The chest belt of a walking exoskeleton closes at the front. Both of its ends pass through this buckle and double back on themselves.

- Belt: 106 mm wide, 1.5 mm thick, with hook-and-loop.
- Pull: 380 N along the belt when both hips drive at their peak. It is spread over the belt's width.
- It lies on padding over the breastbone, so it must be flat and have no sharp edges.
- Sweat and disinfectant.
- 100 a year.

The simplest buckle for two doubled-back ends is a flat frame with one window: each end wraps its own long bar. I cut it by laser from 3.42 mm stainless 304, which stands sweat without a coating, and tumble it so that the edges don't chafe the belt.

The window is 106.4 mm long, 0.4 more than the belt's width, so the belt can't wander. It is 14 mm wide.

The long bars decide the strength. Held at both ends by the short sides, a bar sees 380 N × 106.4 mm / 12 = 3.4 N m. At 6.5 mm wide its section modulus is 24 mm³ and the stress 140 MPa. A bar of 5 mm would see 236 MPa, over the yield of soft 304. Outer corners are rounded to 5 mm.

CAD program (build123d, mm):

```python
"""Chest buckle. The hips' peak torque pulls the belt with 380 N, which gives 140 MPa in the bars."""

from build123d import *

SHEET = 3.42


def outline(*corners):
    """A polygon. A corner is (x, y) or (x, y, radius)."""
    with BuildSketch() as shape:
        Polygon(*[c[:2] for c in corners], align=None)
        for x, y, radius in [c for c in corners if c[2:]]:
            fillet(shape.vertices().sort_by_distance((x, y, 0))[0], radius)
    return shape.sketch


def slab(sketch, z0, z1, mode=Mode.ADD):
    extrude(sketch.moved(Pos(0, 0, z0)), z1 - z0, dir=(0, 0, 1), mode=mode)


def block(xs, ys, zs, radius=0, mode=Mode.ADD):
    """A box between limits, with its upright edges rounded."""
    (x0, x1), (y0, y1), r = sorted(xs), sorted(ys), (radius,) if radius else ()
    slab(outline((x0, y0, *r), (x1, y0, *r), (x1, y1, *r), (x0, y1, *r)), *zs, mode)


def pocket(xs, ys, zs, radius=0):
    block(xs, ys, zs, radius, Mode.SUBTRACT)


def span(width, middle=0):
    return middle - width / 2, middle + width / 2


BUCKLE_WINDOW = (14, 106.4)
BUCKLE_BAR = 6.5

with BuildPart() as buckle:
    block(*[span(size + 2 * BUCKLE_BAR) for size in BUCKLE_WINDOW], (0, SHEET), 5)
    pocket(*map(span, BUCKLE_WINDOW), (0, SHEET), 1.5)

result = buckle.part
```
